We need 30,000 of these a year to split one air hose into five on the cuff of a rehabilitation glove. All hoses have a 4 mm bore and lie in one plane; from the part's centre, four leave forward at 8.75 and 26.25 mm to each side, and two leave rearward at 20 mm to each side, one of them the supply. It sits in a closed box, 68 mm long inside, whose front and rear walls stand at least 15 mm from the centre, with 9 mm of room below the hoses' plane and 5.4 mm above it. The air swings between −65 and 150 kPa, and every branch should get the same pressure.

Equal pressure calls for a chamber much wider than its outlets. A row of tees would feed the last branch through all the others. This gallery is 6.2 mm wide and 5.3 mm deep under its cap, some 33 mm², against 4.9 mm² in each 2.5 mm passage.

A closed gallery can't leave a mould, so the part is an ABS trough, open at the top, onto which a cap of the same plastic is welded. At 150 kPa the air lifts that cap with 6.2 x 57.2 mm x 0.15 MPa = 53 N, spread along the whole rim.

The body is 60 x 9 mm with walls of 1.4 mm. All six barbs are moulded on, with crests of 4.9 mm to stretch the 4 mm hoses. They lie in one plane, so the mould parts through them, and a comb of core pins from each side makes the passages.

The part in CadQuery (millimetres):

```python
"""Distributor."""

import cadquery as cq

HOSE_BORE = 4
HOSE_PASSAGE = 2.5
BARB_L = 6
VALVE_PITCH = 17.5
BRANCHES_Y = [VALVE_PITCH * (1.5 - k) for k in range(4)]
REAR_PORTS_Y = (-20, 20)  # main hose, thumb
GALLERY_L = 60
GALLERY_W = 9
GALLERY_FLOOR = -4
GALLERY_TOP = 3.4
GALLERY_WALL = 1.4


def barb(start, bore, shoulder_from=None):
    """A hose barb along +x for a hose of that bore, as a half section; its shoulder may reach back to shoulder_from."""
    r = bore / 2
    back = [(start, 0)] if shoulder_from is None else [(shoulder_from, 0), (shoulder_from, r + 0.8), (start, r + 0.8)]
    return (
        cq.Workplane("XY")
        .polyline([*back, (start, r + 0.2), (start + 2.5, r + 0.2), (start + 2.5, r + 0.45), (start + BARB_L, r + 0.08), (start + BARB_L, 0)])
        .close()
    )


def nipple(start, bore, shoulder_from=None):
    return barb(start, bore, shoulder_from).revolve(360, (0, 0, 0), (1, 0, 0))


GALLERY_ARM = GALLERY_W / 2 + 1
GALLERY_PORTS = [cq.Location((0, y, 0)) for y in BRANCHES_Y] + [cq.Location((0, y, 0), (0, 0, 1), 180) for y in REAR_PORTS_Y]

outside = cq.Sketch().rect(GALLERY_W, GALLERY_L).vertices().fillet(2.4)
inside = cq.Sketch().rect(GALLERY_W - 2 * GALLERY_WALL, GALLERY_L - 2 * GALLERY_WALL).vertices().fillet(1)

upper = cq.Workplane("XY").placeSketch(outside).extrude(GALLERY_TOP, taper=1)
lower = cq.Workplane("XY").workplane(invert=True).placeSketch(outside).extrude(-GALLERY_FLOOR, taper=1)
part = upper.union(lower)

hose_nipple = nipple(GALLERY_ARM, HOSE_BORE, GALLERY_W / 2 - 1).val()
for port in GALLERY_PORTS:
    part = part.union(cq.Workplane(obj=hose_nipple.moved(port)))

cavity = (
    cq.Workplane("XY", origin=(0, 0, GALLERY_TOP))
    .workplane(invert=True)
    .placeSketch(inside)
    .extrude(GALLERY_TOP - GALLERY_FLOOR - GALLERY_WALL, taper=1)
)
part = part.cut(cavity)

passage = cq.Workplane("YZ").circle(HOSE_PASSAGE / 2).extrude(GALLERY_ARM + BARB_L).val()
for port in GALLERY_PORTS:
    part = part.cut(cq.Workplane(obj=passage.moved(port)))

result = part
```
